- Rocks the tail of a toy scorpion when a rack below it slides.
- Datum: pivot axis; x forward, y up, z across.
- Bearings: two open slots 4.2 mm wide, in walls at z ±3.9 to ±5.3, closed from above by the roof. Free to z ±7.
- Rack: module 1, teeth up, pitch line at y -23. From the upright pose it slides 2.3 mm forward and 6 mm back. In that pose a dot on its top, at x 17, lies just ahead of the lever's foremost tooth.
- Roof slot: 5.2 mm wide, x -29 to 15, about y 26. The gears below should stay covered.
- Tail base: begins at y 32, centred on x -21. Its two halves close on a space 9.2 mm wide and 3.9 thick, with room to y 68. Bosses of 4.8 mm cross it at y 42 and 59.
- Load: a clutch limits the rack's force to 15 N.
- The tooth engagement must be easy to set by eye.
- 60,000 a year.

A flat lever that carries teeth, bearings and tail can be one moulding. Acetal suits both the teeth and the pivots.

A pitch radius of 23 mm at module 1 means 46 teeth to the circle. The tail swings only 6° back and 15° forward, so eight teeth are enough, with more of them ahead of the pivot than behind.

The plate is 3.9 mm thick, to fill the tail base's space and pass the roof slot. Its tab is 9 mm wide, with two 5 mm holes for the bosses. At the clutch's limit the rack gives 15 x 23 = 345 N mm, or 8 MPa across a hole. The weakest place is where the toothed sector narrows to 5 mm at the hub: 15 x 18.7 = 280 N mm makes 17 MPa there, still far below the 60 MPa or so at which acetal yields.

The 4 mm trunnions reach z ±6.6, through both bearing walls. The hubs at their roots are hollowed by ring grooves, to avoid thick plastic. An arc between radii 16 and 19 mm lies under the roof slot as a shutter. If it ended straight above the pivot, it would leave the front 15 mm of the slot open over the teeth, or 17 mm with the tail back. So the arc starts at 30° from the x axis: it reaches x 16.5 with the tail upright and 15.4 with the tail back, past the slot's end at x 15 in every pose. A dot on each face marks the tooth to be set.

The model, in FreeCAD:

```python
"""Tail lever. x forward, y up, about its trunnions."""

import math
import FreeCAD as App
import Part
from FreeCAD import Vector

PEG_BOSS = 4.8
RACK_Z = (26.3, 29.3)
MARK, MARK_DEEP = 1.2, 0.3      # the dots by which the lever is set to its rack
LEVER_TEETH, LEVER_SECTOR, LEVER_THICK, LEVER_W, TRUNNION, SHUTTER = 46, range(-2, 6), 4, 9, 4, (16, 19)
TAIL_PIVOT = (-50, RACK_Z[1] + 1.25 + LEVER_TEETH / 2)
TAIL_FOOT, TAIL_BASE_PEGS = (-71, 81.5), (14, 31)


def polar(r, degrees):
    return Vector(r * math.cos(math.radians(degrees)), r * math.sin(math.radians(degrees)), 0)


def rounded(outline, r):
    """A closed wire through the outline; r is the radius of each corner."""
    points, runs = [Vector(x, y, 0) for x, y in outline], []
    for i, p in enumerate(points):
        if not r[i]:
            runs.append((p,))
            continue
        a, b = points[i - 1] - p, points[(i + 1) % len(points)] - p
        half = a.getAngle(b) / 2
        leg = min(r[i] / math.tan(half), 0.45 * a.Length, 0.45 * b.Length)
        a.normalize()
        b.normalize()
        middle = (a + b).normalize() * (leg * (1 - math.sin(half)) / math.cos(half))
        runs.append((p + a * leg, p + middle, p + b * leg))
    edges = []
    for run, after in zip(runs, runs[1:] + runs[:1]):
        if len(run) > 1:
            edges.append(Part.Arc(*run).toShape())
        edges.append(Part.makeLine(run[-1], after[0]))
    return Part.Wire(edges)


def dot(p, z, side=1):
    """A timing dot in a face at z that looks to that side."""
    return Part.makeCylinder(MARK / 2, MARK_DEEP + 0.1, Vector(p.x, p.y, z + side * 0.1), Vector(0, 0, -side))


def band(inner, outer, start, end):
    """A piece of a flat ring between two angles."""
    def arc(r):
        return Part.Arc(polar(r, start), polar(r, (start + end) / 2), polar(r, end)).toShape()

    return Part.Face(Part.Wire([
        arc(outer),
        Part.makeLine(polar(outer, end), polar(inner, end)),
        arc(inner),
        Part.makeLine(polar(inner, start), polar(outer, start)),
    ]))


def gear_face(n, which, phase=0.0, module=1.0, thin=0.12):
    """The outline of a sector of a gear with only some of its teeth.

    Involute teeth of 20 degrees, thinned for backlash; tooth 0 lies at the phase.
    """
    pitch = n * module / 2
    base, root, tip = pitch * math.cos(math.radians(20)), pitch - 1.25 * module, pitch + 0.9 * module

    def involute(a):
        return math.tan(a) - a

    def spread(r):
        return math.degrees((math.pi * module / 2 - thin) / 2 / pitch
                            + involute(math.radians(20)) - involute(math.acos(base / r)))

    flank = (root, (root + tip) / 2, tip)
    edges, last = [], Vector()
    for k in which:
        middle = phase + k * 360 / n
        rise = [polar(r, middle - spread(r)) for r in flank]
        fall = [polar(r, middle + spread(r)) for r in reversed(flank)]
        edges += [
            Part.makeLine(last, rise[0]),
            Part.Arc(*rise).toShape(),
            Part.makeLine(rise[-1], fall[0]),
            Part.Arc(*fall).toShape(),
        ]
        last = fall[-1]
    edges.append(Part.makeLine(last, Vector()))
    return Part.Face(Part.Wire(edges))


tab, foot, t = TAIL_FOOT[0] - TAIL_PIVOT[0], TAIL_FOOT[1] - TAIL_PIVOT[1], LEVER_THICK / 2
top, w = foot + TAIL_BASE_PEGS[1] + 5, LEVER_W / 2
bar = [(3.5, 2.5), (tab + w, foot - 1), (tab + w, top), (tab - w, top), (tab - w, foot - 3.5), (-3.5, -2.5)]
half = t - 0.05

# bosses about the pivot, with 1 degree of draft
boss_r = 10 / 2
foot_r = boss_r + 3.7 * math.tan(math.radians(1))
lever = Part.makeCone(foot_r, boss_r, 3.7, Vector(), Vector(0, 0, 1))
lever = lever.fuse(Part.makeCone(foot_r, boss_r, 3.7, Vector(), Vector(0, 0, -1)))

for face in (
    Part.Face(rounded(bar, (0, 4, 4, 4, 6, 0))),
    gear_face(LEVER_TEETH, LEVER_SECTOR, phase=-90),
    band(*SHUTTER, 30, 156),      # shutter under the slot, past its front end in every pose
):
    lever = lever.fuse(face.translated(Vector(0, 0, -half)).extrude(Vector(0, 0, 2 * half)))

# peg holes, grooves around the trunnions and timing dots
tools = [Part.makeCylinder(PEG_BOSS / 2 + 0.1, 2 * half + 2, Vector(tab, foot + h, -half - 1)) for h in TAIL_BASE_PEGS]
mark = polar(LEVER_TEETH / 2 - 1.3, LEVER_SECTOR[-1] * 360 / LEVER_TEETH - 90)
for s in (1, -1):
    tools.append(Part.makeCylinder(7.6 / 2, 2.8, Vector(0, 0, s * 1.2), Vector(0, 0, s)))
    tools.append(dot(mark, s * half, s))
lever = lever.cut(tools)

trunnion = Part.makeCylinder(TRUNNION / 2, 2 * 6.6, Vector(0, 0, -6.6))
trunnion = trunnion.makeChamfer(0.3, [e for e in trunnion.Edges if isinstance(e.Curve, Part.Circle)])

result = lever.fuse(trunnion).removeSplitter()
Part.show(result)
```
